- Carries one ring of magnets in a brushless motor, and returns their flux. Two sit end to end on the shaft; 3,000 a year.
- Length: 35 mm, since the pair fills a 70 mm stator.
- Shaft: seat 24.04 mm across. A 3 mm dowel stands 1.5 mm out of it, 30 mm from the hub's front end, to set the hub's angle.
- Magnets: six, 17.6 mm wide and 34.8 mm long, flat underneath, 3.9 mm thick in the middle, with north and south outward in turn. A north magnet lies over the dowel. They are bonded and must keep their 60° pitch while the adhesive is wet.
- Over the magnets goes a sleeve of 42 mm bore.
- Half of each pole's flux is about 7.8 T mm for each mm of length.
- Half of 4.1 N m peak, at up to 4,000 rpm.

The flux needs plain magnetic steel, so S355 is turned to a 40 mm bush. Six flat seats are then milled at 17 mm from the axis. With 3.9 mm magnets and the adhesive, they come just inside the sleeve.

The seats are 17.8 mm wide, 0.2 mm more than the magnets. Low ribs stay between them, about 0.9 mm high and 1.6 mm wide at the foot. They stop the magnets from sliding together while the adhesive cures, so no fixture has to hold the pitch.

The flux crosses from pole to pole under the ribs. There 7.2 mm of steel carry 7.8 / 7.2 = 1.1 T, even without help from the shaft.

The bore of 24 mm is 0.04 mm smaller than the seat. Heated by 230 K it opens 0.066 mm and slides on; once cold, the shrink fit carries the torque. The broached keyway, 3.1 mm wide, slides over the dowel and only sets the angle. Its floor at 13.7 mm from the axis leaves 3.3 mm under the magnet above it.

The model, in CadQuery:

```python
"""Rotor hub."""

import cadquery as cq

LEAD_IN = 0.5
DOWEL_D = 3
DOWEL_PLAY = 0.1
SHEET_T = 0.5
SHEETS = 140
STACK_L = SHEETS * SHEET_T
NOTCH_W = DOWEL_D + DOWEL_PLAY
POLES, MAGNET_RINGS, MAGNET_W, MAGNET_PLAY = 6, 2, 17.6, 0.2  # north and south out in turn, north over the keyway
HUB_BORE = 24
HUB_D = 40
HUB_L, SEAT_R, SEAT_W = STACK_L / MAGNET_RINGS, 17, MAGNET_W + MAGNET_PLAY  # one hub a ring; the ribs between its flat seats set the pole pitch
HUB_KEYWAY_R = 13.7


def bush(bore, d, length):
    return (
        cq.Workplane("XY")
        .circle(d / 2)
        .circle(bore / 2)
        .extrude(length)
        .edges("%CIRCLE")
        .chamfer(LEAD_IN)
    )


hub = (
    bush(HUB_BORE, HUB_D, HUB_L)
    .polarArray(SEAT_R, 0, 360, POLES)
    .rect(HUB_D / 2, SEAT_W, centered=(False, True))
    .cutBlind(HUB_L)
    .moveTo(0, 0)
    .rect(HUB_KEYWAY_R, NOTCH_W, centered=(False, True))
    .cutBlind(HUB_L)
)

result = hub
```
